A stabiliser slides in and out of a cross beam on a model truck crane and is locked by hand with an M3 × 6 set screw. The beam's wall is too thin to hold that screw, so I need a part that gives it a thread.

The beam is 20 mm square aluminium 6063 tube with a 1.5 mm wall. The screw enters through a 3.4 mm hole in the middle of one side, 5 mm from the beam's end. The slide's face lies 1.7 mm inside the beam's outer face, and the screw presses on it with up to 500 N. When tight, the screw should not stick out. It is loosened and tightened at every set-up, outdoors. Two per crane, 80 a year.

The 1.5 mm wall would give an M3 screw only three turns, so the thread goes into a boss on the outside. With its tip on the slide, the 6 mm screw ends 4.3 mm outside the beam. A boss 4.5 mm high just covers it and gives more than eight turns. At 500 N the thread cylinder, π × 3 × 4.3 = 41 mm², sees about 12 MPa.

A diameter of 7 mm leaves 2 mm of metal round the thread and 1.5 mm to the beam's end for a weld bead. I turn it from 6061, which welds to the 6063 tube, and part it off. The parted face goes against the beam. The M3 thread runs right through and is drilled and tapped after welding, so heat cannot distort it. The outer rim has a 0.3 mm chamfer.

The model, in CadQuery:

```python
"""Lock boss."""

import cadquery as cq

EDGE = 0.3  # lead-in chamfer
BOSS_D = 7
BOSS_H = 4.5
TAP = 3  # tapped right through

result = (
    cq.Workplane("XY")
    .circle(BOSS_D / 2)
    .extrude(BOSS_H)
    .faces(">Z")
    .edges()
    .chamfer(EDGE)
    .faces(">Z")
    .workplane(origin=(0, 0, BOSS_H))
    .hole(TAP)
)
```
